This strip takes up the play between a curved wall's end and the steel channel that closes it, so that the two cannot rattle.

- Wall side: a concave, perforated aluminium face of radius 176 mm, starting 2.3 mm from the channel's outer end face. Sixteen of its 8 mm holes, 17.6 mm apart, reach 0.5 mm under the strip's inner edge.
- Channel side: a flat flange 280 mm high. It is flat from 2 mm to 9 mm from the same end face.
- Gap between them: 0.8 mm at the wall's end, narrowing to 0.6 mm near the flange's free edge.
- The strip must push the wall against the channel's opposite flange with about 30 N in all.
- It is in place on the wall when the channel slides on. The wall's end is 16 mm thick in the channel. Its filling of felt and a fibre pad spreads it to as much as 17 mm when free, so it is pinched thinner meanwhile.
- Studio air, with an occasional 10 N pinch from a hand.
- Two per screen: 6,000 a year.

Soft foam suits a gap that varies in width, because it follows the gap without pressing hard anywhere. A 1 mm sheet is pressed by 0.2 mm at one edge and 0.4 mm at the other, so it touches everywhere but over the holes, which take about 1% of its face.

The strip is 2° wide, about 6 mm. It starts at the wall's end and stops 0.6 mm inside the flange's free edge, clear of the channel's bend. It runs the flange's full 280 mm.

With a foam stiffness of about 0.06 MPa, a mean squeeze of 30% gives 0.06 × 0.3 × 6.1 × 280 = 31 N, which is what the wall needs. That stiffness must be checked on the foam we buy, and so must its set after long squeezing.

It is cut with a rule die from self-adhesive sheet, and the adhesive holds it while the channel slides over. The wall's end must be pinched to 15.6 mm or less for this, not counting the foam, or the flange's edge catches the foam and can peel it. That is 0.4 mm under its thickness in the channel, and up to 1.4 mm under its free thickness.

The part in FreeCAD (millimetres):

```python
"""End liner, unsqueezed, as it lies on the wall.

The origin is on the axis of the wall's curve, at the strip's mid-height, with
Z up and the strip centred on -Y. The brief measures from the channel's outer
end face instead, which lies 2.3 mm beyond one long edge of the strip.
"""

import FreeCAD as App
import Part
from FreeCAD import Vector

HEIGHT = 299
WALL_R = 192
SKIN_T = 1
FELT_T = 3
AIR_GAP = 8
WALL_T = 2 * (SKIN_T + FELT_T) + AIR_GAP
INNER_R = WALL_R - WALL_T
RAIL_INNER_H = 9
STRIP_H = HEIGHT - 2 * RAIL_INNER_H - 1
LINER_T = 1
END_LINER_ARC = 2

r = INNER_R
t = LINER_T
low = -STRIP_H / 2
high = STRIP_H / 2
arc = END_LINER_ARC

base = Vector(0, 0, low)
axis = Vector(0, 0, 1)

sector = Part.makeCylinder(r, high - low, base, axis, arc)
sector.rotate(Vector(0, 0, 0), axis, -90 - arc / 2)
result = sector.cut(Part.makeCylinder(r - t, high - low, base, axis))

Part.show(result)
```
